- A bearing for the hand lever of a desk toy, set in the plastic side wall. Its outer end is in view as a round disc behind the lever.
- Datum: the wall's outer face on the lever's axis; x outward, mm.
- Wall: a recess Ø15.2, 0.9 deep, then a through hole Ø10.9.
- Lever shaft: Ø8.0 at x 0.45, thinning inward by 0.5° a side. The lever's hub face is at x 0.45 and a cam's face at x -6.15; neither may bind.
- A loose spring coil, Ø11.6 inside, may slide over the inner end.
- Motion: 45° by hand, returned by a spring of only 1.8 N mm at rest, so friction must stay very low.
- Load: 30 N across the shaft, up to 9 outside the wall; at the end of the pull the cam also pushes the shaft the other way with 115 N, 10.5 inside the wall.
- 30,000 a year.

The loads act beyond both ends of the bearing, so length counts. The sleeve fills the space between the lever's hub and the cam, from x 0.3 to -6, with 0.15 mm free at each end. Behind the chamfer at the mouth the bore bears over 6 mm, so its inner edge takes (30 × 9 + 115 × 10.5) / 6 = 246 N.

The bore is Ø8.3 at the mouth and narrows inward by 0.5° a side, as the shaft does, so the play of 0.3 mm stays even along it. That leaves room for a film of silicone oil; grease would drag on so weak a spring.

The sleeve is Ø10.7 outside, which leaves a 1.2 mm wall and lets the coil pass. The flange, Ø15 and 1.2 thick, fills the recess and stands 0.3 mm proud as the visible disc. It also gives area for the adhesive.

It is moulded in polycarbonate. One pin forms the whole bore, so no parting line crosses the running surface.

The part in build123d (millimetres):

```python
"""Hub bush. Its flange is the disc on the side wall; its sleeve, carries the shaft."""

from math import radians, tan
from build123d import *

DRAFT = 0.5
LEAD_IN = 0.3
DISC_D, DISC_PROUD, DISC_T = 15, 0.3, 1.2
SLEEVE_D = 10.7
SLEEVE_END = -6
SHAFT_D = 8
SHAFT_PLAY = 0.3


def lean(length, angle=DRAFT):
    """What a drafted face gains over that length."""
    return length * tan(radians(angle))


seat_x, bore, outer = DISC_PROUD - DISC_T, (SHAFT_D + SHAFT_PLAY) / 2, SLEEVE_D / 2
mouth, nose = (DISC_PROUD, bore), (SLEEVE_END, outer - lean(seat_x - SLEEVE_END))
with BuildPart() as bush:
    with BuildSketch() as profile:
        Polygon(mouth, (DISC_PROUD, DISC_D / 2), (seat_x, DISC_D / 2), (seat_x, outer), nose, (SLEEVE_END, bore - lean(DISC_PROUD - SLEEVE_END)), align=None)
        chamfer([profile.vertices().sort_by_distance(corner)[0] for corner in (mouth, nose)], LEAD_IN)
    revolve(axis=Axis.X)

result = bush.part
```
